Please design the foot of an outdoor lantern, 2,000 a year, with classical leaf ornament. Heights are from the pier's flat top, angles from +x.

- Below: a strap 150 x 30 x 2.28 mm along y, with M4 studs at y = ±67 reaching 20 mm up. Hand nuts on them hold the foot down, up to 240 N each.
- Top, at 84 mm: a floor plate on three M4 screws at radius 17 (60, 180, 300°), pulling up to 400 N, over a sealing ring of 50 mm mean diameter, 3 wide, 1.5 thick. An M10 x 1 lamp tube screws in on the axis, an M4 earth screw at radius 17, 0°.
- Inside: a sealed wiring room, shut from below at 30 mm by an 80 mm disc, 3 thick, on three M4 screws at radius 33.5 (90, 210, 330°), with a 2 mm sponge gasket, 75.5 across.

Rain must drain from underneath.

Leaves, threads and seats in one piece call for a casting. At 2,000 a year I sand-cast it in brass, with a core for the wiring room. The six leaves stand up to about 2.2 mm proud and flatten toward the neck, so that the pattern leaves the sand.

Both ends carry 2 mm of stock and are faced. The room's ceiling is milled at 76 mm, which leaves 8 mm of neck for the M4 and M10 threads. The seal's groove is 1.2 mm deep, for 20% squeeze, and runs outside all the neck's holes.

The cover closes on metal, while a rebate 1.5 mm deep squeezes its gasket by 25%. Its screw holes are blind, so no water passes along them into the room.

Underneath, a recess 3.3 mm deep clears the strap by 1 mm, so the two nuts pull the rim onto the pier. They bear on flat pads at 14.5 mm. A notch 8 mm wide and 2 mm high drains the rim.

The model, in build123d:

```python
"""Pedestal."""

from collections import namedtuple
from build123d import *

SIDES = 6
STUD_D = 4
STUD_HOLE = 4.5
NIPPLE_D = 10
FOOT_R, NECK_R, NECK_Z = 83, 30.5, 84
STOCK = 2  # cast on, and machined off
BELL = [(NECK_R, NECK_Z + STOCK), (38.5, 15), (73, 10)]  # control points of the flare
RIM = [(74.5, 11), (78.5, 7.5), (79.5, 4), (FOOT_R - 0.3, 4), (FOOT_R, -STOCK)]  # a smooth band, and the ledge for the beads
SEAT_R, SEAT_Z = 23, 76  # machined ceiling of the wiring room
MOUTH_R, MOUTH_H = 77, 3.3  # the recess clears the strap by 1, so that the nuts draw the rim onto the pier
COVER_R, COVER_Z, REBATE_R, COVER_SCREW_R, TAPPED, DRILLED = 40, 30, 38, 33.5, 7.8, 9  # the cover's seat, its gasket's rebate and its blind M4 holes
ROOM = [(0, SEAT_Z - STOCK), (25, SEAT_Z - STOCK), (34.5, COVER_Z - STOCK)]  # the wiring room
HOLLOW = [(41.5, COVER_Z - STOCK), (53.5, 9), (73, 6.5)]  # control points under it, where the supply's slack lies
BEADS, BEAD_R, BEAD_RING = 132, 1.6, 80.3
MOUNT_R, PAD_D, PAD_Z = 67, 11.113, 14.5
LUG_W, DRAIN_W, DRAIN_H, DRAIN_ANGLE = 9, 7.938, 2, 60
NECK_SCREW_R = 17  # three floor screws and the earth screw, all inside the neck seal
GROOVE_R, GROOVE_W, GROOVE_H = 25, 4.763, 1.2  # squeezes the neck seal by 20%
MIDRIB = (0.04, 0.99, 0, 0, 4.5)
LEAFLETS = [(0.06, 0.98, 5.5, 5, 4.5), (0.42, 0.96, 9, 10.5, 5), (0.50, 0.92, 11, 17, 5.5), (0.48, 0.89, 13, 23, 5.5), (0.40, 0.78, 12, 27, 6),
            (0.28, 0.66, 11, 28, 6), (0.18, 0.54, 11, 28, 5.5), (0.08, 0.43, 12, 28, 5), (0.04, 0.33, 19, 28, 4.5)]
RELIEF, CURLED, CURL_R = 2.4, 4, 3.2  # the lowest leaflets end in a curl; the relief flattens toward the neck to leave the sand
STUD_R = 62
GASKET_FITTED = 1.5
Nut = namedtuple("Nut", "cylinders balls d pitch tapped drilled")
BALL_NUT = Nut([(4.5, 1.2), (3.9, 6)], [(0, 6, 5.5)], STUD_D, 0.7, 8.4, 9.5)
UP = (Align.CENTER, Align.CENTER, Align.MIN)
around = [Rot(Z=360 / SIDES * n) for n in range(SIDES)]
studs, neck_screws = [[side * Pos(r, 0) for side in around[1::2]] for r in (STUD_R, NECK_SCREW_R)]
cover_screws = [side * Pos(0, COVER_SCREW_R) for side in around[::2]]
earth = Pos(NECK_SCREW_R, 0)


def on_bell(down, angle):
    """A plane on the flare's skin: x runs round the bell, z is the normal."""
    flare = Edge.make_bezier(*[(r, 0, z) for r, z in BELL])
    return Plane(Rot(Z=angle) * Plane(flare @ down, (0, 1, 0), (flare % down).cross(Vector(0, 1, 0))).location)


def leaflet(start, end, root, tip, width):
    """A rounded ridge that rises out of the flare, fans outward and sinks back."""
    with BuildPart() as ridge:
        for along, size in ((0, 0.2), (0.2, 0.75), (0.4, 1), (0.6, 0.95), (0.8, 0.68), (1, 0.25)):
            down = start + (end - start) * along
            skin, half = on_bell(down, root + (tip - root) * along**1.25), width * (0.25 + 0.4 * size)
            height = RELIEF * min(1, 0.2 + down)
            with BuildSketch(Plane(skin.origin, skin.x_dir, -skin.y_dir)):
                with BuildLine():
                    arc = ThreePointArc((-half, -0.6 * height), (0, (1.5 * size - 0.5) * height), (half, -0.6 * height))
                    Line(arc @ 1, arc @ 0)
                make_face()
        loft()
    return ridge.part


def make_leaf():
    with BuildPart() as leaf:
        for n, (start, end, root, tip, width) in enumerate([MIDRIB, *LEAFLETS]):
            for side in (1, -1) if n else (1,):
                add(leaflet(start, end, side * root, side * tip, width))
                if n <= CURLED:
                    with Locations(on_bell(end - 0.04, side * tip * 0.94).offset(-1).location):
                        Sphere(CURL_R)
    return leaf.part


def make_hollow():
    """The room inside the pedestal, as cast."""
    with BuildPart() as hollow:
        with BuildSketch(Plane.XZ):
            with BuildLine():
                Bezier(*HOLLOW)
                Polyline(HOLLOW[-1], (MOUTH_R - 2.5, 4), (MOUTH_R - 1.5, -STOCK), (0, -STOCK), *ROOM, HOLLOW[0])
            make_face()
            fillet([vertices().sort_by_distance(corner)[0] for corner in (ROOM[1], HOLLOW[0], HOLLOW[-1])], 2.5)
        revolve()
        with BuildSketch(Plane.XY.offset(COVER_Z - STOCK)):  # bosses for the cover's screws
            with Locations(*cover_screws):
                Circle(LUG_W / 2)
        extrude(amount=SEAT_Z - COVER_Z, taper=-2, mode=Mode.SUBTRACT)
        with BuildSketch(Plane.XY.offset(MOUTH_H - STOCK)):  # lugs round the strap's studs
            with GridLocations(0, 2 * MOUNT_R + LUG_W, 1, 2):
                SlotOverall(2 * LUG_W, LUG_W, rotation=90)
        extrude(amount=PAD_Z, taper=-3, mode=Mode.SUBTRACT)
        fillet(hollow.edges(Select.NEW).filter_by(GeomType.CIRCLE, reverse=True), 2)
    return hollow.part


def make_bell():
    """The outside of the pedestal, as cast."""
    leaf = make_leaf()
    with BuildPart() as bell:
        with BuildSketch(Plane.XZ):
            with BuildLine():
                Bezier(*BELL)
                Polyline(BELL[-1], *RIM, (0, -STOCK), (0, NECK_Z + STOCK), BELL[0])
            make_face()
        revolve()
        with Locations((0, 0, PAD_Z - 5)), GridLocations(0, 2 * MOUNT_R, 1, 2):
            Cone(PAD_D / 2, PAD_D / 2 - 0.5, 5 + STOCK, align=UP)
        with PolarLocations(0, SIDES):
            add(leaf)
        with Locations((0, 0, RIM[2][1] - 0.2)), PolarLocations(BEAD_RING, BEADS):
            Sphere(BEAD_R)
    return bell.part


def make_ring(outside, bore, height):
    """A flat ring, standing on its location: here it cuts the neck seal's groove."""
    with BuildPart() as ring:
        Cylinder(outside / 2, height, align=UP)
        if bore:
            Hole(bore / 2)
    return ring.part


def blind_thread(d, pitch, tapped, drilled):
    core = (d - pitch) / 2
    return turned((0, 0), (d / 2, 0), (d / 2, tapped), (core, tapped), (core, drilled), (0, drilled + 0.6 * core))


def turned(*outline):
    with BuildPart() as part:
        with BuildSketch(Plane.XZ):
            Polygon(*outline, align=None)
        revolve()
    return part.part


with BuildPart() as pedestal:
    add(make_bell())
    add(make_hollow(), mode=Mode.SUBTRACT)
    Box(3 * FOOT_R, 3 * FOOT_R, NECK_Z, align=UP, mode=Mode.INTERSECT)
    for radius, depth in ((MOUTH_R, MOUTH_H), (COVER_R + 0.5, COVER_Z), (REBATE_R, COVER_Z + GASKET_FITTED)):
        Cylinder(radius, depth, align=UP, mode=Mode.SUBTRACT)
    with Locations((0, 0, COVER_Z + GASKET_FITTED)), Locations(*cover_screws):
        add(blind_thread(STUD_D, BALL_NUT.pitch, TAPPED, DRILLED), mode=Mode.SUBTRACT)
    with Locations((0, 0, SEAT_Z - 2 * STOCK)):
        Cylinder(SEAT_R, 2 * STOCK, align=UP, mode=Mode.SUBTRACT)
    with Locations((0, 0, PAD_Z)), GridLocations(0, 2 * MOUNT_R, 1, 2):
        Cylinder(PAD_D / 2, 2 * STOCK, align=UP, mode=Mode.SUBTRACT)
        Hole(STUD_HOLE / 2)
    with Locations((0, 0, NECK_Z - GROOVE_H)):
        add(make_ring(2 * GROOVE_R + GROOVE_W, 2 * GROOVE_R - GROOVE_W, GROOVE_H), mode=Mode.SUBTRACT)
    Hole(NIPPLE_D / 2)
    with Locations((0, 0, NECK_Z)), Locations(earth, *neck_screws):
        Hole(STUD_D / 2, NECK_Z - SEAT_Z + STOCK)
    with Locations(Rot(Z=DRAIN_ANGLE) * Pos(MOUTH_R, 0)):
        Box(20, DRAIN_W, DRAIN_H, align=UP, mode=Mode.SUBTRACT)

result = pedestal.part
```
